Under each wing of the drone a boom carries one lift motor ahead of the wing and one behind. Design the boom; 80 a year.

Measure from the main wing joiner's axis. The rear joiner lies 185 mm aft. Two M5 bolts per joiner, 28 mm ahead of and behind its axis, hold the boom up against the wing from below. Rotor axes are 597 mm ahead and 787 mm aft. The motors are 80 mm across, on mounts that plug into the boom's ends and can be made to fit. The rear mount also carries half the tail: 0.084 m² of stabilizer, whose lift acts 1,305 mm aft, at up to 30 m/s.

The wing's plug comes in from above, 75 mm ahead. Its socket sits in the boom's roof and has a 24 mm body; a half-round key of 2.8 mm on this body points forward or aft, depending on the side. All motor and tail leads run inside.

Two speed controllers, each 30 × 80 × 16 mm, live in the boom. They need cooling and must come out from below.

Each rotor lifts with up to 185 N. It flies in rain.

Controllers that must be cooled and leads that must be hidden both point to a closed metal tube. I take an extruded 6063-T6 profile, 70 wide and 45 mm high, with 19 mm corners and a 1.2 mm wall. It is the heat sink as well as the beam, and it weighs about 0.74 kg.

It is sawn to 1,212 mm, so each end stops about 86 mm from a rotor axis, clear of the motor.

The weakest section is at the hole for the socket. The front rotor bends it there with 185 N × 522 mm = 97 N m, which gives 43 MPa. The tail asks less: at 30 m/s, with the lift rotors stopped and a lift coefficient of 1, half the stabilizer pulls with 46 N. At the rearmost bolt that makes 46 N × 1,092 mm = 50 N m, about half of the rear rotor's 185 N × 574 mm = 106 N m.

The floor has a hatch of 31 × 104 mm for each controller, near the ends, where the bending is small. The bolt holes are 5.5 mm in the roof and 8.2 mm in the floor, which leaves room for sleeves, so that tightening does not crush the thin wall. The socket's hole is notched both ways, so one boom serves either side. Powder coat protects it.

The model, in build123d:

```python
"""Boom. Aluminium profile, with a hatch in its floor for each speed controller; it is also the heat sink of controllers and motor mounts.

x = 0 is the boom's middle, y runs aft and z up; the main joiner's axis lies at y = 695, z = 398."""

from build123d import *

SIDES = (1, -1)  # left, right
CLEAR = {3: 3.4, 4: 4.5, 5: 5.5, 6: 6.6}  # clearance holes of metric screws
CLINCH_HOLE = 5.4  # for an M4 clinch nut
POWER_WAY = (620, 404)
MAIN_SPAR = (695, 398)
REAR_SPAR = (880, 392)
BOLT_SPREAD = 28
POWER_PLUG = (24, 30, 2)
PLUG_KEY = 2.8
BOOM_Z = 355
BOOM = (70, 45, 19)
BOOM_WALL = 1.2
BOOM_YS = (185, 1397)
SPIGOT, MOUNT_SCREW_X = 50, 9
ESC_YS = (350, 1235)
ESC_SCREW_Y = 30
ESC_HATCH = (31, 104, 6.5)
COVER_SCREW_Y = 60
SLEEVE = (8, 5.6)


def across(y):
    return Plane.XZ.offset(-y)


def rod(d, start, end):
    """A cylinder from one point to another."""
    way = Vector(end) - Vector(start)
    return Solid.make_cylinder(d / 2, way.length, Plane(start, z_dir=way))


BOLT_YS = [spar[0] + side * BOLT_SPREAD for spar in (MAIN_SPAR, REAR_SPAR) for side in (-1, 1)]
MOUNT_SCREWS = [(side * MOUNT_SCREW_X, end + way * SPIGOT / 2) for end, way in zip(BOOM_YS, SIDES) for side in SIDES]
ESC_SCREW_YS, HATCH_SCREW_YS = ([y + side * reach for y in ESC_YS for side in (-1, 1)] for reach in (ESC_SCREW_Y, COVER_SCREW_Y))
BOOM_HOLES = {  # x, y and size, in the roof and in the floor
    1: [(0, POWER_WAY[0] + way * POWER_PLUG[0] / 2, PLUG_KEY + 0.2) for way in SIDES] + [(0, POWER_WAY[0], POWER_PLUG[0] + 0.2)] + [(0, y, CLEAR[5]) for y in BOLT_YS],
    -1: [(0, y, SLEEVE[0] + 0.2) for y in BOLT_YS] + [(0, y, CLINCH_HOLE) for y in HATCH_SCREW_YS] + [(*at, CLEAR[4]) for at in MOUNT_SCREWS]}


def boom_section(inset):
    with BuildSketch() as section:
        with Locations((0, BOOM_Z)):
            RectangleRounded(BOOM[0] - 2 * inset, BOOM[1] - 2 * inset, BOOM[2] - inset)
    return section.sketch


with BuildPart() as boom:
    with BuildSketch(across(BOOM_YS[0])):
        add(boom_section(0))
        add(boom_section(BOOM_WALL), mode=Mode.SUBTRACT)
    extrude(amount=BOOM_YS[0] - BOOM_YS[1])
    for side, holes in BOOM_HOLES.items():
        for x, y, d in holes:
            add(rod(d, (x, y, BOOM_Z), (x, y, BOOM_Z + side * BOOM[1])), mode=Mode.SUBTRACT)
    with BuildSketch():
        with Locations([(0, y) for y in ESC_YS]):
            RectangleRounded(*ESC_HATCH)
    extrude(amount=BOOM_Z, mode=Mode.SUBTRACT)

result = boom.part
```
